Four posts carry a lamp ring with its mast above the deck of an underwater crawler. The machine also hangs on vertical steel in air, where the load acts sideways.

- Deck top to ring underside: 86 mm.
- From below, an M6 × 20 screw comes through the 10 mm deck.
- From above, on the same axis, an M5 × 25 screw comes through the 12 mm ring.
- Ring, lamps and mast weigh about 6 kg together, so each post takes about 15 N sideways at its top.
- Sea water; aluminium plates at both ends, stainless screws, zinc anodes on the deck.
- 20 posts a year.

The load is small: 15 N at 86 mm is 1.3 N·m, or about 3 MPa in a 16 mm bar. The threads set the diameter instead. Sixteen leaves 5 mm of metal round the M6 and a broad face against each plate, so the post stands square.

It is turned from 6061-T6 bar, the same metal as its neighbours, which avoids a galvanic pair with the plates. The stainless screws still form one with the post, so they go in with thread locker, which keeps water out of the threads, and the deck's zinc anodes protect the aluminium. Length is 86, with 0.5 chamfers.

The screws reach 10 mm in from the deck and 13 from the ring. The threads are cut 11.5 and 14.2 deep, so neither screw bottoms before it clamps. Two blind threads leave the middle solid, and no water passage runs through the post.

The part in build123d (millimetres):

```python
"""Ring post."""

from math import radians, tan
from types import SimpleNamespace as Sizes
from build123d import *

LEAD = 0.5  # lead-in chamfer
PITCH = {3: 0.5, 4: 0.7, 5: 0.8, 6: 1, 8: 1.25, 10: 1.5, 12: 1.75}
DECK_Z = 242
DECK_THICK = 10
DECK_TOP = DECK_Z + DECK_THICK
RING_Z = 338
POST_D = 16
LANCE_CLAMP = Sizes(s=46, long=24, wide=30, under=20, ear=(12, 25), pivot=108, end=12)


def half_section(*corners):
    """Half of a turned section from its corners (diameter, z) or (diameter, z, chamfer)."""
    points = [Vector(c[0] / 2, c[1]) for c in corners]
    outline = []
    for k, corner in enumerate(corners):
        here = points[k]
        if len(corner) == 2:
            outline.append(here)
        else:
            outline += [here + (other - here).normalized() * corner[2] for other in (points[k - 1], points[(k + 1) % len(points)])]
    with BuildSketch(Plane.XZ) as section:
        Polygon(*outline, align=None)
    return section.sketch


def drill_point(d, depth):
    return (d, -depth), (0, -depth - d / 2 / tan(radians(59)))


class Cavity(BasePartObject):
    """A round hole that runs down from each location; its wall is a list of (diameter, z)."""

    def __init__(self, *wall):
        corners = [(0, 0), *wall] + ([(0, wall[-1][1])] if wall[-1][0] else [])
        section = Face(Wire.make_polygon([(d / 2, 0, z) for d, z in corners]))
        super().__init__(Solid.revolve(section, 360, Axis.Z), mode=Mode.SUBTRACT)


class TappedHole(Cavity):
    """Blind, for a screw that goes `grip` deep: tapped 1.5 pitches further, drilled 2 more."""

    def __init__(self, thread, grip):
        pitch = PITCH[thread]
        core, tapped = round(thread - pitch + 0.01, 1), round(grip + 1.5 * pitch + 0.04, 1)
        super().__init__((thread, 0), (thread, -tapped), (core, -tapped), *drill_point(core, tapped + 2 * pitch))


HERE = Location()


def point(place, x=0, y=0, z=0):
    return [round(v, 3) for v in (place * Pos(x, y, z)).position]


grip = Pos(0, 0, LANCE_CLAMP.s)


def thread(male, d, pitch, start, end, place=HERE):
    return {"male": male, "d": d, "pitch": pitch, "from": point(place, z=start), "to": point(place, z=end)}


long = RING_Z - DECK_TOP
with BuildPart() as post:
    revolve(half_section((0, 0), (POST_D, 0, LEAD), (POST_D, long, LEAD), (0, long)), Axis.Z)
    with Locations((0, 0, long)):
        TappedHole(5, 13)
    with Locations(Location((0, 0, 0), (180, 0, 0))):
        TappedHole(6, 10)

result = post.part
```
